Design the roof of a rainproof steel wall box. Take the cap's top face, the box's middle and the cover's front face as datums.

The box below is 216 wide, its back 120 behind the cover face, and its top edge 3.2 down. The cap is fixed to the sides for good. The cover's top edge lies 8 down. It must be held there against a pull forward, yet come free when the cover is tilted and lowered by 7.

A conduit hub sits on top, centred 62.5 behind the cover face. Four M5 screws hold it, 64 apart front to back and 54 across. Round each screw its underside has a pocket, 8.4 across at the mouth and 5 deep. Its underside has a recess at least 70.8 across at its mouth and 4.5 deep, and its throat, 57.4 outside, reaches down to 0.3 above the cap. Rain must not creep in under the hub, which has no seal. Output is 20,000 a year.

The cap is stamped from 1.6 galvanised steel with a skirt on all four sides, so it laps over the box and the cover all round.

The skirt is 14.5 deep. That covers the cover's edge by 6.5, which lowering by 7 just clears. In front, the skirt's inner face stands 3.4 ahead of the cover, as room to tilt. At the sides and back it clears the box by 0.3, and weld projections of the same height on the sides close that gap at the welds.

Under the hub the sheet rises in a rim 2.4 high round a 60 opening. Water that gets beneath the flange meets this step and stays outside. The rim's foot is 68.8 across, inside the hub's 70.8 recess, and the throat hangs into the opening with 1.3 all round.

Sheet of 1.6 is too thin to hold an M5 thread, so four 7.1 holes take M5 clinch standoffs 6 long, pressed in from below. They stand 4.4 above the cap in the hub's pockets, so their threads open higher than the rim. A plain M5 clinch nut would be loose in these holes, and would let water down its thread. Narrow slits separate the skirts at the corners, which lets them be bent without a draw.

CAD program (CadQuery, mm):

```python
"""Cap. Upside down, as it leaves the die.

X runs back from the middle of the cap's depth, 58.45 behind the cover's front face.
"""

import cadquery as cq

WIDTH = 216
DEPTH = 120
T, BEND = 1.6, 1.6
CORNER = T + BEND
SKIRT, CAP_X, CAP_PLAY, CAP_SLIT = 14.5, -5, 0.3, 1.8
CAP_D, CAP_W = DEPTH + CAP_PLAY + T - CAP_X, WIDTH + 2 * (CAP_PLAY + T)
CAP_MID = CAP_X + CAP_D / 2
WELD_D = 6
CAP_WELDS, CAP_WELD_DROP = (34, 90), 8.5
HUB_X = 62.5
HUB_SCREWS = (64, 54)
RIM_D = 64
RIM_H = 2.4
RIM_HOLE = 60
HUB_NUT_D = 7.1


def channel(plane, across, along):
    """A U of sheet by its outside sizes, its skirts longer than its bends."""
    bent = (
        cq.Workplane(plane)
        .moveTo(0, 0)
        .hLineTo(across / 2 - CORNER)
        .tangentArcPoint((across / 2, CORNER), relative=False)
        .vLineTo(SKIRT)
        .hLine(-T)
        .vLineTo(CORNER)
        .tangentArcPoint((across / 2 - CORNER, T), relative=False)
        .hLineTo(0)
        .mirrorY()
        .extrude(along / 2 - CORNER, both=True)
    )
    skirts = (
        cq.Workplane(plane)
        .pushPoints([(s * (across - T) / 2, (CORNER + SKIRT) / 2) for s in (1, -1)])
        .rect(T, SKIRT - CORNER)
        .extrude(along / 2 - CAP_SLIT, both=True)
    )
    return bent.union(skirts)


def emboss(body, x, d, h):
    """A flat-topped boss with walls at 45 degrees, on a sheet's underside."""
    boss = cq.Workplane(
        obj=cq.Solid.makeCone(d / 2 + h, d / 2, h, cq.Vector(x, 0, 0), cq.Vector(0, 0, -1))
    )
    return body.union(boss).cut(boss.translate((0, 0, T)))


cap = channel("XZ", CAP_D, CAP_W).union(channel("YZ", CAP_W, CAP_D))

for side in (1, -1):  # weld projections
    spots = (
        cq.Workplane("XZ")
        .workplane(offset=side * CAP_W / 2)
        .pushPoints([(x - CAP_MID, CAP_WELD_DROP) for x in CAP_WELDS])
    )
    cap = cap.union(spots.circle(WELD_D / 2).extrude(-side * (T + CAP_PLAY)))
    cap = cap.cut(spots.circle(WELD_D / 2).extrude(-side * CAP_PLAY))

cap = emboss(cap, HUB_X - CAP_MID, RIM_D, RIM_H)
holes = (
    cq.Workplane("XY", origin=(HUB_X - CAP_MID, 0, 0))
    .circle(RIM_HOLE / 2)
    .rarray(*HUB_SCREWS, 2, 2)
    .circle(HUB_NUT_D / 2)
    .extrude(SKIRT, both=True)
)

result = cap.cut(holes)
```
